This gasket keeps rain and dust (IP65) out of an inverter where a box of three chokes is screwed to the back of its housing.

- The housing has a machined groove, 8 wide and 1.5 deep. Its centre line is a slot shape, 102 wide and 270 long with full round ends.
- The box's flat flange, 112 x 280, closes the groove and comes to rest metal on metal.
- Eight M4 screws, all inside the gasket's line, pull the flange down; they stand up to 84 apart.
- The gasket is laid into the groove by hand before the box goes on.
- The box warms it; allow 140 °C. It also sees frost and outdoor air.
- The joint is opened only for repair.
- 20,000 a year.

The metal faces set the squeeze, so only thickness and width are mine. A sheet 2 mm thick in a groove 1.5 deep is pressed by a quarter, whatever the screws' torque.

Rubber keeps its volume. A strip 5 wide and 2 thick has a section of 10 mm², against the groove's 12. Pressed to 1.5, it spreads to about 6.7 and still has room in the 8. A strip 6.5 wide would need 13 mm² and hold the flange off its seat.

The frame follows the groove's line, so it measures 107 x 275 outside and 97 x 265 inside, one closed loop without a joint to leak. With screws up to 84 apart the flange must not be bowed by a stiff seal, so I take soft EPDM, 40 Shore A. Cured with peroxide, it bears the heat, frost and ozone.

A steel-rule die cuts it from flat sheet. The tool is cheap, and the constant thickness asks for nothing more.

CAD program (FreeCAD, mm):

```python
"""Output box gasket."""

import FreeCAD as App
import Part
from FreeCAD import Vector

REAR_GASKET = 2
GASKET_W = 5
ROW_PITCH = 84
BOX_FLANGE_W = 112


def box_line(chokes, width):
    """The slot-shaped outline of that width round a row of chokes."""
    r = width / 2
    y = (chokes - 1) * ROW_PITCH / 2
    return Part.Wire([
        Part.LineSegment(Vector(r, -y, 0), Vector(r, y, 0)).toShape(),
        Part.Arc(Vector(r, y, 0), Vector(0, y + r, 0), Vector(-r, y, 0)).toShape(),
        Part.LineSegment(Vector(-r, y, 0), Vector(-r, -y, 0)).toShape(),
        Part.Arc(Vector(-r, -y, 0), Vector(0, -y - r, 0), Vector(r, -y, 0)).toShape(),
    ])


chokes = 3

width = BOX_FLANGE_W - 2 * GASKET_W
outer = Part.Face(box_line(chokes, width + GASKET_W)).extrude(Vector(0, 0, REAR_GASKET))
inner = Part.Face(box_line(chokes, width - GASKET_W)).extrude(Vector(0, 0, REAR_GASKET))
gasket = outer.cut(inner)

result = gasket
Part.show(result)
```
